A floor-standing breaker of 125 kg rests on a welded base. This member forms one side of it and carries one side plate of the frame. Datum: the lower front end of its inner vertical face.
- Three cross members, each 50 mm high and 50 mm deep, meet the inner face at 0–50, 156–206 and 355–405 mm from the front. The floor bolts go through the first and the last.
- The side plate stands on top, 50 mm above the floor, from 160 to 405 mm. Its 4 mm edge lies 22–26 mm outside the inner face.
- A 4 mm gusset stands on top from 108 to 160 mm, 12–16 mm outside that face.
- Load: half the weight, 613 N, through the side plate.
- Everything is welded together. Dry indoor air.
- 1,000 a year.

The cross members need an upright face and the side plate needs a flat top, 22 mm or more further out. A rolled channel on its side gives both, with its web inward and its flanges outward. I take S235 stock, because it welds readily and only has to be sawn square to 405 mm. The part is 50 mm high with 38 mm flanges, and follows the rolled stock of that size, U 50 x 38: a 5 mm web and flanges of 7 mm on average, tapered by 8% on the inside. Even walls of 4 mm can't be sawn from it, as they are 1 mm thinner in the web and 3 mm in the flanges. All neighbours meet the outer faces, so the taper is in nobody's way.

The top flange reaches 12 mm past the side plate, which leaves room for a weld on the outside. The plate stands about 19 mm from the web. 613 N x 19 mm bends the flange over 245 mm of length: 11,600 / (245 x 7² / 6) = 6 MPa. The channel needs no holes, as the floor bolts go through the cross members.

The part in OpenSCAD (millimetres):

```openscad
// Base channel. x is its height and z its length, both counted from the middle:
// the datum, the lower front end of the inner face, lies at x = -25, y = 0, z = -202.5.

$fn = 96;

FRAME_DEPTH = 245;
BASE_H = 50;
CHANNEL_FLANGE = 38;
CHANNEL_WEB = 5;
CHANNEL_FLANGE_T = 7;  // at the middle of the flange's width
CHANNEL_TAPER = 0.08;
BASE_FRONT = -160;

// Rolled U 50 x 38, drawn without the roundings of its roots and toes.
// The web lies on y = 0 and the flanges point to +y.
module channel_section() {
    half = BASE_H / 2;
    root = CHANNEL_FLANGE_T + CHANNEL_TAPER * (CHANNEL_FLANGE / 2 - CHANNEL_WEB);
    tip = CHANNEL_FLANGE_T - CHANNEL_TAPER * CHANNEL_FLANGE / 2;
    polygon([
        [-half, 0],
        [-half, CHANNEL_FLANGE],
        [tip - half, CHANNEL_FLANGE],
        [root - half, CHANNEL_WEB],
        [half - root, CHANNEL_WEB],
        [half - tip, CHANNEL_FLANGE],
        [half, CHANNEL_FLANGE],
        [half, 0]
    ]);
}

module channel() {
    linear_extrude(height = FRAME_DEPTH - BASE_FRONT, center = true)
        channel_section();
}

channel();
```
